Job: carry a glass frame's load from its outer ring to the solid block in the middle, which hangs on a shaft. There is one such member in front of the block and one behind.

With the block's centre as datum, its end face is 60 × 60 mm and lies 35 mm out. The near face of the ring's cross member, also 60 mm high, is 105 mm out, with its centreline at 135 mm. Both faces are closed. Other parts turn just above the frame, so stay within the 60 × 60 mm outline.

With the pane gripped off centre, one member takes up to 3 kN downward at the cross member's centreline, the frame's own weight included. The frame is welded all round and coated in an oven. Yearly need: 600.

The gap is 70 mm and the outline 60 mm square, so the open questions are the wall and what happens inside.

A solid bar would weigh about 2 kg. Square S235 tube with a 4 mm wall weighs a quarter of that and still has plenty in hand. At the block the moment is 3 kN × 100 mm = 300 N m, and 300 / 15 cm³ gives 20 MPa. Both ends are sawn square for a weld all round.

Those welds seal the tube between two closed faces. Hot gas would then blow through the last bit of weld, and the trapped air would press on it again in the coating oven. A 5 mm hole halfway along lets it out. It is in the underside, where it does not collect dust.

The part in OpenSCAD (millimetres):

```openscad
// Spine tube. x runs outward from the block's end face, 35 mm from the block's centre; z is up, from the tube's centreline.

$fn = 96;

TUBE = 60;
TUBE_WALL = 4;
TUBE_R = 5;
CROSS_Y = 135;
BLOCK_LEN = 70;
SPINE_LEN = CROSS_Y - TUBE / 2 - BLOCK_LEN / 2;
VENT_D = 5;
eps = 1;

module rounded_square(size, r) {
    offset(r = r)
        square(size - 2 * r, center = true);
}

module vent(x) {
    translate([x, 0, -TUBE / 2 - eps])
        cylinder(d = VENT_D, h = TUBE_WALL + 2 * eps);
}

difference() {
    rotate([90, 0, 90])
        linear_extrude(SPINE_LEN)
            difference() {
                rounded_square(TUBE, TUBE_R);
                rounded_square(TUBE - 2 * TUBE_WALL, TUBE_R - TUBE_WALL);
            }
    vent(SPINE_LEN / 2);
}
```
